- Last axis of a small piezo stage: moves the platform sideways by at least 120 µm, parallel, without play.
- Datum: x from the middle of the stack's length; y from a line 3.5 mm outside the mounting screws' centres.
- Mounting: the fixed half stands on a spacer, held from below by M2.5 screws at (2.2, 3.5) and (7.2, 3.5).
- Platform: rests on the driven half round (±14.2, 15.5), with screws at y 13 and 18. At x +14.2, M2 screws come from above. At x -14.2, M1.6 cap screws go up from below into the platform.
- The frame beneath is only 1.2 mm away, so no head may stand out.
- Stack 5 x 5 x 18 mm, 28 µm, 60 N/µm, plus a lappable 0.2 mm shim at each end. It must stay compressed. At mid-length its leads' solder joints, 2.5 mm wide, stand 0.75 mm out from two opposite sides, toward the links.
- Return stops: the stack's preload widens the cut over each horn. A 3.5 x 5 x 0.3 mm shim is then glued on the horn, so that the cut shuts before the links yield.
- 15 N along any axis acts 12.5 mm above the underside.
- Room: 40 mm long, 8 mm thick between spacer and platform.
- Scans for years. Quantity: 300 a year.

The platform needs two well-spaced supports, so the driven half has two horns 28.4 mm apart. The stack lies between them in a diamond of four links. A run of 8.68 mm over a 1.4 mm rise gives an ideal gain of 6.2, or 174 µm before elastic losses. An 0.038 mm interference keeps the ceramic squeezed.

Leaves in two rows, 13.7 mm apart, keep the motion parallel. Their ends are 0.15 mm thick.

The frame is 17-4PH, 40 x 21 x 8 mm. It is milled, aged for strength and wire-cut last, because the 0.35 mm cuts go through the full 8 mm.

The horn at x +14.2 is tapped M2. The other has 1.8 mm clearance holes and a slot 2.4 mm deep underneath, which hides the 1.6 mm high heads. The foot is tapped M2.5 right through. Two further M2 holes enter one leg's end, and an engraved arrow shows the direction of travel.

CAD program (build123d, mm):

```python
"""Upper frame: its foot is screwed to the frame beneath, and both horns carry the platform.
Drawn upside down: +Z points down, from the middle of the thickness."""

from collections import namedtuple
from build123d import *

SIZE = 40
EDGE = SIZE / 2
M2 = 2
M1_6_CLEAR = 1.8
M2_5 = 2.5
PITCH = 5  # of the screws in the frames' joints
FRAME_T, LEG_Y, PAD_Y, MIDDLE_LEG_END = 8, 5, 22, 21
Frame = namedtuple("Frame", "foot row horn_top end waist rise stop squeeze leaf hinge neck link")
X_FRAME = Frame((12.5, 1, 1.6), 6.5, 19.85, PAD_Y, 6.1, 1.4, 0.43, 0.038, 0.15, 0.35, 1.45, 1.7)
PAD_H, PAD_THREAD = 0.4, 3.5
CUT, CUT_R, START_D = 0.35, 0.15, 0.8  # wire cut and its start holes
PAIR, SLOT, SLOT_R = 1.4, 1, 0.3  # over two guide leaves, and the least slot between their ends
LEAF_NECK = 2  # the ends of a ribbed leaf that stay thin
LEG_X, TOE_X, TOE_L = 16.3, 15.6, 1.2  # the toes stop the horns on their way back
POST_X, BOSS_X, TIP_X, TIP_W = 0.5, 1.2, 10.6, 1.2  # the lower leaves run from the foot's boss to the horns' tips
LINK_RAMP, LINK_R = 0.3, 0.35
LINK_Y, BRIDGE_X = 3.4, 12.1  # the links leave room for the stack's solder joints
HAUNCH, SHIN_X, SHIN_R = 4, 18, 1.6  # for a longer waist and legs, which this frame does not have
LEG_HOLE_X, HORN_HOLE_X = 18.1, 14.2
JOINT_Y = 15.5
REAR_HORN_HOLES, FRONT_HORN_HOLES = ([(x, JOINT_Y - PITCH / 2), (x, JOINT_Y + PITCH / 2)] for x in (-HORN_HOLE_X, HORN_HOLE_X))
HORN_RECESS = 4  # takes the horn's whole width
PAD_HOLES = [(x, z) for x in (-LEG_HOLE_X, LEG_HOLE_X) for z in (-PITCH / 2, PITCH / 2)]
FRONT_PAD_HOLES = PAD_HOLES[2:]
Z_ARROW = [(6.5, 0), (14.7, 0), (13.7, 0.8), (16.5, 0), (13.7, -0.8), (14.7, 0)]
X_ARROW = [(LEG_Y + PAD_Y - y, z) for y, z in Z_ARROW]
ARROW_DEPTH = 0.1
RECESS_DEPTH = 2.4
STACK_L = 18
SHIM_T = 0.2  # with its glue line; lapped on the cured stack to suit the frame, which sets the preload
X_FOOT = 7
CROSS_X, CROSS_Y = 3.5, -4.7  # middle of the foot's two screws, in the stage's axes from the platform's middle
CROSS_YS = [CROSS_Y - PITCH / 2, CROSS_Y + PITCH / 2]
FOOT_HOLES = [(-y, X_FOOT - CROSS_X) for y in CROSS_YS]


def flip_x(corners):
    return [(-x, *rest) for x, *rest in reversed(corners)]


def flip_y(corners):
    return [(x, -y, *rest) for x, y, *rest in reversed(corners)]


def profile(corners):
    """A face from corners (x, y) or (x, y, radius)."""
    with BuildSketch(mode=Mode.PRIVATE) as sketch:
        with BuildLine():
            Polyline([corner[:2] for corner in corners], close=True)
        make_face()
        for x, y, radius in (corner for corner in corners if len(corner) == 3):
            fillet(sketch.vertices().sort_by_distance((x, y, 0))[0], radius)
    return sketch.sketch


def link_flank(frame, side):
    """Inner (-1) or outer (+1) flank of an amplifier link, from post to seat, about the stack's axis."""
    seat = STACK_L / 2 + SHIM_T - frame.squeeze / 2
    inner, outer, thin, thick = POST_X + frame.neck, seat - frame.neck, frame.hinge, frame.link
    stations = [(POST_X, thin), (inner, thin), (inner + LINK_RAMP, thick), (outer - LINK_RAMP, thick), (outer, thin), (seat, thin)]
    return [(x, LINK_Y + frame.rise * (seat - x) / (seat - POST_X) + side * t / 2, LINK_R) for x, t in stations]


def bridge_room(frame):
    """Half the height of the room that the amplifier lies in."""
    return max(y for _, y, _ in link_flank(frame, 1)) + CUT


def stack_y(frame):
    return frame.row + PAIR + bridge_room(frame)


def leaf_pairs(frame):
    """Both ends and the middle line of the lower and the upper pair."""
    return [(BOSS_X, TIP_X, frame.row + PAIR / 2), (frame.waist, TOE_X, frame.end - PAD_H - PAIR / 2)]


def leaf_slot(frame, start, end, y):
    """Parts two leaves, which are ribbed between their ends."""
    reach, flank = (end - start) / 2, PAIR / 2 - frame.leaf
    quarter = [(reach, flank, SLOT_R), (reach - LEAF_NECK, flank, SLOT_R), (reach - LEAF_NECK - SLOT_R, CUT / 2)]
    half = flip_y(quarter) + quarter
    return [(start + reach + u, y + v, *r) for u, v, *r in half + flip_x(half)]


def bridge_cut(frame):
    """Frees two links and their seat from the core."""
    flank, room, bevel = link_flank(frame, 1), bridge_room(frame), BRIDGE_X - TIP_X
    seat_top = LINK_Y + frame.hinge / 2
    bridge = [(POST_X, room, CUT_R), *flank, (TIP_X, seat_top), (BRIDGE_X, seat_top - bevel)]
    core = [(BRIDGE_X + CUT, seat_top - bevel + CUT), (TIP_X, seat_top + 2 * CUT)]
    corners = [*bridge, *flip_y(bridge), (TIP_X, -room, CUT_R), *flip_y(core), *core, (TIP_X / 3, room)]
    return [(x, stack_y(frame) + y, *r) for x, y, *r in corners]


def knee(frame):
    """Where a horn's flank turns in toward its tip."""
    return LEG_X - CUT, frame.row + LEG_X - CUT - TIP_X - TIP_W


def horn_cut(frame):
    """Frees a horn from foot and leg. Its tip and its top are the stops; over a low horn it opens into a window."""
    (x, y), floor, tip = knee(frame), frame.row - frame.stop, TIP_X + TIP_W
    toe, leaf = frame.horn_top + CUT, frame.end - PAD_H - PAIR
    top = [(frame.waist, leaf), (frame.waist, frame.horn_top)]
    if toe + SLOT < leaf:
        haunch = min(frame.horn_top + HAUNCH, leaf - 2 * CUT)
        top = [(TOE_X - TOE_L, toe), (TOE_X, leaf), top[0], (frame.waist, haunch), (BRIDGE_X, frame.horn_top)]
    return [(*corner, CUT_R) for corner in [(BOSS_X, frame.row), (BOSS_X, floor), (tip + CUT_R, floor), (LEG_X, y - CUT), (LEG_X, toe),
                                            *top, (x, frame.horn_top), (x, y), (tip, frame.row)]]


def wire_cuts(frame):
    """The through cuts that free amplifier, leaves and core, and leave a pad on each leg"""
    seat = link_flank(frame, -1) + flip_y(link_flank(frame, -1))
    stack = [(x, stack_y(frame) + y, r) for x, y, r in seat + flip_x(seat)]
    relief = [(LEG_X, frame.end - PAD_H, CUT_R), (LEG_X, frame.end + 1)]
    right = [*[leaf_slot(frame, *pair) for pair in leaf_pairs(frame)], bridge_cut(frame), horn_cut(frame)]
    return [relief + flip_x(relief), stack, *[side for cut in right for side in (cut, flip_x(cut))]]


def start_holes(frame):
    """One for the wire in each closed cut"""
    right = [*[(end - SLOT, y) for _, end, y in leaf_pairs(frame)], (TIP_X - SLOT, frame.row + PAIR + SLOT), knee(frame)]
    return [*flip_x(right), (0, stack_y(frame)), *right]


def frame_outline(frame):
    """Foot and legs. The branch for longer legs is not used here."""
    x, y, radius = frame.foot
    leg = [(EDGE, MIDDLE_LEG_END), (SHIN_X, MIDDLE_LEG_END, SHIN_R), (SHIN_X, frame.end)] if frame.end > PAD_Y else [(EDGE, frame.end)]
    half = [(x, y), (x, LEG_Y, radius), (EDGE, LEG_Y), *leg]
    return half + flip_x(half)


def flexure(frame, holes, arrow=()):
    """The frame with its wire cuts, through holes and arrow. holes: the places of each diameter."""
    with BuildPart() as body:
        with BuildSketch():
            add(profile(frame_outline(frame)))
            for cut in wire_cuts(frame):
                add(profile(cut), mode=Mode.SUBTRACT)
            for d, places in {START_D: start_holes(frame), **holes}.items():
                with Locations(places):
                    Circle(d / 2, mode=Mode.SUBTRACT)
        extrude(amount=FRAME_T / 2, both=True)
        if arrow:
            with BuildSketch(Plane.YZ.offset(EDGE)):
                for start, end in zip(arrow, arrow[1:]):
                    SlotCenterPoint((Vector(start) + Vector(end)) / 2, end, 2 * ARROW_DEPTH)
            extrude(amount=-ARROW_DEPTH, mode=Mode.SUBTRACT)
    return body.part


with BuildPart() as frame:
    add(flexure(X_FRAME, {M2_5: FOOT_HOLES, M2: FRONT_HORN_HOLES, M1_6_CLEAR: REAR_HORN_HOLES}, X_ARROW))
    with Locations([Location((x, LEG_Y, z), (90, 0, 0)) for x, z in FRONT_PAD_HOLES]):
        Hole(M2 / 2, PAD_THREAD)
    with BuildSketch(Plane.XY.offset(FRAME_T / 2)):
        with Locations((-HORN_HOLE_X, JOINT_Y)):
            SlotCenterToCenter(PITCH, HORN_RECESS, rotation=90)  # for the horn screws' heads
    extrude(amount=-RECESS_DEPTH, mode=Mode.SUBTRACT)

result = frame.part
```
